- One half of a floor robot's wheel gearbox, the side z < 0. The other half meets it at z = 0.
- Datum: wheel axle's centre in that plane; x rearward, y up, mm.
- Motor along x at y = −1.5, from x = −44.3 to −19.3: 20.1 round, 15.1 over its flats, end bosses 6.1; two terminals, 3 long, on the end away from the worm, 6.6 above and below its axis. Its worm, 6 across, ends at x = −5.
- Gear on a fixed 2 mm pin, 18 long, at (−8.5, 8.5): 16 across, lower face z = −2.
- Steel axle of 3 mm at (0, 0); its gear's teeth take 10 N at stall, at z = 5, and its hub ends at z = −7.
- The wheel sits 18 from the split plane, on either side as the module is fitted left or right: 3 N weight, 3.6 N push at stall.
- Base bosses for 2.6 screws, tops at y = −8: (x −36, z −13), and (x 17, z 0), shared with the other half.
- Depth at most 10.7 above the axle or within 25 of it.
- Greased inside; 200,000 a year.

The case has to hold a motor, a pin and a turning axle in line, and a separate bearing would cost more than the load deserves. Weight and push add up to 4.7 N at the wheel. With the wheel on this side, the near bore takes 4.7 × 26.8 / 17.5 = 7.2 N, and up to 2 N more from the gear's teeth. Over 3 × 3.1 mm that is 1 MPa. Acetal carries that against steel, so the axle runs in a plain 3.15 bore.

The motor's flats set the depth: 7.6 inside plus a 1.5 wall. A small outer boss carries the axle's bore out to z = −10.3.

The gear's pin sits in a blind bore, so it can't walk out. The boss round it rises to 0.2 mm from the gear's face and takes its thrust.

A 2 mm peg and the gear's pin, close in its bores, register the other half; two screws clamp it. A forked foot and half of a tail foot stand on the base. All of it draws along z, so a two-plate mould does.

The model, in CadQuery:

```python
"""Wheel case."""

import math
import cadquery as cq

WALL = 2
THIN = 1.5
DRAFT = 1
CASE_DRAFT = 0.55
SMALL_COVE = THIN / 2
PILOT = 2.1
CLEAR = 2.9
BOSS = 5.6
PIN_D = 2
PEG_D = 2
MODULE = 0.5
WORM_D = 5
MESH = 10.8
WORM_WHEEL_N = 30
PINION_N = 12
AXLE_GEAR_N = 36
GEAR_HALF = 2
MOTOR_D = 20.1
MOTOR_FLATS = 15.1
MOTOR_L = 25
MOTOR_BOSS = 6.1
MOTOR_TAB = 6.6
CASE_ROOM = MOTOR_FLATS / 2 + 0.05  # inside depth of each half
CASE_HALF = CASE_ROOM + THIN
GEAR_END = CASE_ROOM - 0.6  # the spur gears' end faces
CRADLE, CASE_EDGE = MOTOR_D / 2 + 0.1, SMALL_COVE + THIN
AXLE_D = 3
IDLER = MODULE * (PINION_N + AXLE_GEAR_N) / 2 * math.sqrt(0.5)  # the compound gear stands 45 degrees ahead of and above the axle
WHEEL_WORM = IDLER - (MODULE * WORM_WHEEL_N + WORM_D) / 2
CASE_END, CASE_TOP, CASE_CORNER, CASE_SCREWS, CASE_PEG = 12.5, 19, 6, [(-36, 13.7), (2, 22.4)], (-23.5, 12.5)
FOOT_X, FOOT_Y, FOOT_OUT, TAIL_X = -36, -7, 13, 17  # the wheel module's three feet


def posts(spots, root, tip, d, draft=DRAFT):
    """Round posts, or cored holes, of diameter d at the tip."""
    length, way = abs(tip - root), math.copysign(1, tip - root)
    wide = d / 2 + length * math.tan(math.radians(draft))
    base, axis = cq.Vector(0, 0, root), cq.Vector(0, 0, way)
    if draft:
        post = cq.Solid.makeCone(wide, d / 2, length, base, axis)
    else:
        post = cq.Solid.makeCylinder(wide, length, base, axis)
    return cq.Workplane("XY").pushPoints(spots).eachpoint(lambda loc: post.moved(loc))


def holes(body, spots, mouth, end, d, lead):
    """Cuts pin holes, with a lead-in at the mouth."""
    body = body.cut(posts(spots, mouth, end, d, 0))
    return body.cut(posts(spots, mouth, mouth + math.copysign(lead, end - mouth), d, 45))


def room(x0, x1, y0, y1, r, nose, grow=0.0):
    """The core of a pocket as deep as the case's inside, by its edges; grow widens it all round at the mouth."""
    outline = cq.Sketch().rect(x1 - x0 + 2 * grow, y1 - y0 + 2 * grow).vertices().fillet(r + grow)
    return (
        cq.Workplane("XY", origin=((x0 + x1) / 2, (y0 + y1) / 2, 0))
        .placeSketch(outline)
        .extrude(-CASE_ROOM, taper=CASE_DRAFT)
        .faces("<Z")
        .edges()
        .fillet(nose)
    )


def motor_cradle(body, face, y):
    """Cuts the motor's pocket into a case half: its flats lie on the floors, its bosses in the two end walls."""
    back = face - MOTOR_L - 0.2
    grow = CASE_ROOM * math.tan(math.radians(CASE_DRAFT))  # the pocket's sizes hold at its floor
    for front, radius in ((face + 0.05, SMALL_COVE), (back + 1.5, 0.4)):  # the corners are tighter round the motor's square end cap
        body = body.cut(room(back, front, y - CRADLE, y + CRADLE, radius + 0.1, radius, grow))
    bosses = (
        cq.Workplane("YZ", origin=(face - MOTOR_L / 2, y, 0))
        .circle(MOTOR_BOSS / 2 + 0.05)
        .extrude((MOTOR_L + 5) / 2, both=True)
    )
    terminals = (  # ways for its terminals
        cq.Workplane("XY")
        .pushPoints([(face - MOTOR_L - 1, y + k * MOTOR_TAB) for k in (-1, 1)])
        .box(3, 3, 4)
    )
    return body.cut(bosses).cut(terminals)


face = -IDLER - MESH
back = face - MOTOR_L - 0.2 - THIN
low, high = WHEEL_WORM - CRADLE - THIN, WHEEL_WORM + CRADLE + THIN
corner = CASE_EDGE + 0.25

case = (
    cq.Workplane("XY")
    .moveTo(back + corner, low)
    .lineTo(CASE_END - CASE_CORNER, low)
    .tangentArcPoint((CASE_END, low + CASE_CORNER), relative=False)
    .lineTo(CASE_END, CASE_TOP - CASE_CORNER)
    .tangentArcPoint((CASE_END - CASE_CORNER, CASE_TOP), relative=False)
    .lineTo(face + CASE_CORNER, CASE_TOP)
    .tangentArcPoint((face, CASE_TOP - CASE_CORNER), relative=False)
    .lineTo(face, high + SMALL_COVE)
    .tangentArcPoint((face - SMALL_COVE, high), relative=False)
    .lineTo(back + corner, high)
    .tangentArcPoint((back, high - corner), relative=False)
    .lineTo(back, low + corner)
    .tangentArcPoint((back + corner, low), relative=False)
    .close()
    .extrude(-CASE_HALF, taper=CASE_DRAFT)
    .faces("<Z")
    .edges()
    .fillet(CASE_EDGE)
)

# lugs that join the halves
lugs = (
    cq.Workplane("XY")
    .pushPoints([(x, y - 2) for x, y in CASE_SCREWS + [CASE_PEG]])
    .slot2D(4 + BOSS + 0.4, BOSS + 0.4, 90)
    .extrude(-WALL)
)
case = case.union(lugs).union(posts(CASE_SCREWS, -WALL, -CASE_HALF + 1, BOSS - 0.3))

case = case.cut(
    room(face + THIN, CASE_END - THIN, WHEEL_WORM - CRADLE, CASE_TOP - THIN, CASE_CORNER - THIN, SMALL_COVE)
)
case = motor_cradle(case, face, WHEEL_WORM)

for at, inner, end, d in (
    ((0, 0), -GEAR_END - 0.2, CASE_HALF + 1.2, AXLE_D + 0.15),
    ((-IDLER, IDLER), -GEAR_HALF - 0.2, CASE_HALF, PIN_D + 0.05),  # the pin's bore is blind, so that the halves keep it
):
    case = case.union(posts([at], -CASE_ROOM, inner, 5.4))
    if abs(inner) < GEAR_END:
        case = case.edges(cq.selectors.NearestToPointSelector((*at, -CASE_ROOM))).fillet(SMALL_COVE)
    case = case.union(posts([at], -CASE_HALF, -CASE_HALF - 1.2, 6.4))
    case = holes(case, [at], inner, -end, d, 0.2)

# feet: a forked one at the side, and half of the one at the tail
spread = 2 * (FOOT_OUT - CASE_HALF) * math.tan(math.radians(CASE_DRAFT))  # the foot's sizes hold at FOOT_OUT
foot = (
    cq.Workplane("XY", origin=(FOOT_X, FOOT_Y, -CASE_HALF))
    .rect(8 + spread, WALL + spread)
    .extrude(CASE_HALF - FOOT_OUT - 3, taper=CASE_DRAFT)
)
case = (
    case.union(foot)
    .edges(
        cq.selectors.BoxSelector(
            (FOOT_X - 5, FOOT_Y - 2, -CASE_HALF - 0.1),
            (FOOT_X + 5, FOOT_Y + 2, -CASE_HALF + 0.1),
        )
    )
    .fillet(SMALL_COVE)
)
tail = (
    cq.Workplane("XY", origin=(CASE_END - 0.5, FOOT_Y, 0))
    .rect(TAIL_X + 4 - CASE_END + 0.5, WALL, centered=(False, True))
    .extrude(-3)
)
case = case.union(tail)

fork = (
    cq.Workplane("XZ", origin=(FOOT_X, FOOT_Y, -FOOT_OUT - 3))
    .slot2D(6 + CLEAR, CLEAR, 90)
    .extrude(WALL, both=True)
)
tail_hole = cq.Workplane("XZ", origin=(TAIL_X, FOOT_Y, 0)).circle(CLEAR / 2).extrude(WALL, both=True)
case = case.cut(fork).cut(tail_hole)

case = holes(case, CASE_SCREWS, 0, -CASE_HALF, PILOT, 0.3)
case = case.union(posts([CASE_PEG], 0, WALL - 0.2, PEG_D, 0))

result = case
```
